This is the floor and rear wall of a slide-in blower module, 50,000 a year. Datum: bay floor, module centre, front face; (x, y) in mm.

It slides on the bay floor, so nothing may stand below it. The body is 127 wide and must find the bay blind. The blower's underside sits at height 2, on 3 mm screws from below with heads 6 across and 0.8 high, at (-47, 110.5), (57, 103), (-36.5, 118.5), (56, 30), (5.5, 84), (-12.7, 52.5) and (23.7, 52.5). The first two hold the cover's standoffs, which pass through the blower and also end at height 2; the other five bite in the blower. The blower needs room back to y = 127.

The faceplate's flange lies on top, with 3.2 rivets (5.6 heads, 120°) at y = 9.5, x = -50.5, 12.5 and 50.5.

The plug's flange bears at y = 136, centred at x = 33, height 14.5. Its body is 12 × 9.6 with a key 2 wide and 2 high on top, and floats 0.5 each way. The cover's shelf lies at height 24.5, with a notch 30.6 wide above the plug to prop the wall. Removal pulls 150 N.

One folded strip does the job: 1 mm galvanised steel from a progressive die, with bends of 1 mm inside radius.

The blower must sit 2 mm up and the screw heads must not drag. Seven dimples 1 mm high do both, since a 0.8 mm head sinks 0.2 mm clear of the bay floor. The three rivet holes are countersunk from below for the same reason.

At the rear, the sheet rises 4 mm, steps back to y = 136, then goes up to the cover's shelf. The raised nose enters the bay first, clear of its floor.

The plug's window is 13 × 10.6 mm, its body plus 0.5 mm all round, and a notch at the top takes the key so that the plug fits one way up. Mating pushes this wall forward. A tongue 30 mm wide and 1 mm high above the plug therefore rises into the cover's notch and leans on it.

CAD program (FreeCAD, mm):

```python
"""Tray."""

import FreeCAD as App
import Part
from FreeCAD import Vector
from math import cos, radians, sin, tan


def polar(r, angle):
    return r * cos(radians(angle)), r * sin(radians(angle))


SHEET, BEND_R = 1, 1
BODY_W = 127
BODY_D = 128
BODY_FRONT = 2 * SHEET + BEND_R
NOSE_END, NOSE_LOW, NOSE_HIGH = 136, 4, 25.5  # the stepped rear end
FLANGE_END = 15.5
AXIS_X, AXIS_Y = 5.5, 63
RIVET_HOLE = 3.3
RIVET_HEAD = 5.6
RIVET_CONE = 120
RIVET_X = (12.5, 50.5)
RIVET_EDGE = 6
FLOOR_RIVETS = [(x, FLANGE_END - RIVET_EDGE) for x in (-RIVET_X[1], *RIVET_X)]
M3_CLEAR = 3.4
DIMPLE_D, DIMPLE_H = 7, 1
POSTS = [(-47, 110.5), (57, 103)]
RIM_MOUNTS = [(-36.5, 118.5), (56, 30)]
HUB_MOUNTS, HUB_MOUNT_R, HUB_MOUNT_ANGLE = 3, 21, 90  # these tie the floor under the motor to the tray
HUB_BOSSES = [polar(HUB_MOUNT_R, HUB_MOUNT_ANGLE + k * 360 / HUB_MOUNTS) for k in range(HUB_MOUNTS)]
MOUNTS = RIM_MOUNTS + [(AXIS_X + x, AXIS_Y + y) for x, y in HUB_BOSSES]
PLUG_X = 33
PLUG_Z = 14.5
PLUG_BODY = 9.6
PLUG_FLOAT = 0.5
PLUG_KEY = 2
PLUG_WINDOW = (13, PLUG_BODY + 2 * PLUG_FLOAT)
LEAN_W = 30  # over the plug, the rear wall leans on a notch in the cover
BLOWER_Z = SHEET + DIMPLE_H
BEND_OUT = BEND_R + SHEET  # outside radius of a bend


def plug_window():
    """The notch at the top takes the plug's key, so that the plug goes in one way up."""
    w, h = PLUG_WINDOW
    key_w = PLUG_KEY + 2 * PLUG_FLOAT
    key_h = h / 2 + PLUG_KEY
    body = Part.makeBox(w, SHEET, h, Vector(-w / 2, -SHEET, -h / 2))
    key = Part.makeBox(key_w, SHEET, key_h, Vector(-key_w / 2, -SHEET, 0))
    window = body.fuse(key).removeSplitter()
    corners = [e for e in window.Edges if e.BoundBox.YLength > SHEET / 2]
    return window.makeFillet(SHEET / 2, corners)


def line(start, end):
    return Part.LineSegment(Vector(-BODY_W / 2, *start), Vector(-BODY_W / 2, *end)).toShape()


def bend(centre, r, start, end):
    points = []
    for angle in (start, (start + end) / 2, end):
        y, z = polar(r, angle)
        points.append(Vector(-BODY_W / 2, centre[0] + y, centre[1] + z))
    return Part.Arc(*points).toShape()


# folded sheet, drawn in (y, z)
floor_bend = (BODY_D - BEND_OUT, BEND_OUT)
step_bend = (BODY_D + BEND_R, NOSE_LOW - BEND_R)
nose_bend = (NOSE_END - BEND_OUT, NOSE_LOW + BEND_OUT)
profile = Part.Wire([
    line((BODY_FRONT, 0), (BODY_D - BEND_OUT, 0)),
    bend(floor_bend, BEND_OUT, -90, 0),
    line((BODY_D, BEND_OUT), (BODY_D, NOSE_LOW - BEND_R)),
    bend(step_bend, BEND_R, 180, 90),
    line((BODY_D + BEND_R, NOSE_LOW), (NOSE_END - BEND_OUT, NOSE_LOW)),
    bend(nose_bend, BEND_OUT, -90, 0),
    line((NOSE_END, NOSE_LOW + BEND_OUT), (NOSE_END, NOSE_HIGH - SHEET)),
    line((NOSE_END, NOSE_HIGH - SHEET), (NOSE_END - SHEET, NOSE_HIGH - SHEET)),
    line((NOSE_END - SHEET, NOSE_HIGH - SHEET), (NOSE_END - SHEET, NOSE_LOW + BEND_OUT)),
    bend(nose_bend, BEND_R, 0, -90),
    line((NOSE_END - BEND_OUT, NOSE_LOW + SHEET), (BODY_D + BEND_R, NOSE_LOW + SHEET)),
    bend(step_bend, BEND_OUT, 90, 180),
    line((BODY_D - SHEET, NOSE_LOW - BEND_R), (BODY_D - SHEET, BEND_OUT)),
    bend(floor_bend, BEND_R, 0, -90),
    line((BODY_D - BEND_OUT, SHEET), (BODY_FRONT, SHEET)),
    line((BODY_FRONT, SHEET), (BODY_FRONT, 0)),
])
tray = Part.Face(profile).extrude(Vector(BODY_W, 0, 0))
tray = tray.fuse(
    Part.makeBox(
        LEAN_W, SHEET, SHEET,
        Vector(PLUG_X - LEAN_W / 2, NOSE_END - SHEET, NOSE_HIGH - SHEET),
    )
)

# dimples carry the blower and sink the screw heads
dimples = [
    Part.makeCone(DIMPLE_D / 2 + DIMPLE_H, DIMPLE_D / 2, DIMPLE_H, Vector(x, y, 0))
    for x, y in POSTS + MOUNTS
]
tray = tray.fuse([d.translated(Vector(0, 0, SHEET)) for d in dimples]).cut(dimples)
tray = tray.cut(
    [Part.makeCylinder(M3_CLEAR / 2, BLOWER_Z, Vector(x, y, 0)) for x, y in POSTS + MOUNTS]
)

# rivets, countersunk from under the floor
cone_h = RIVET_HEAD / 2 / tan(radians(RIVET_CONE / 2))
for x, y in FLOOR_RIVETS:
    hole = Part.makeCylinder(RIVET_HOLE / 2, SHEET, Vector(x, y, 0))
    head = Part.makeCone(RIVET_HEAD / 2, 0, cone_h, Vector(x, y, 0))
    tray = tray.cut(hole).cut(head)

tray = tray.cut(plug_window().translated(Vector(PLUG_X, NOSE_END, PLUG_Z)))

result = tray.removeSplitter()
Part.show(result)
```
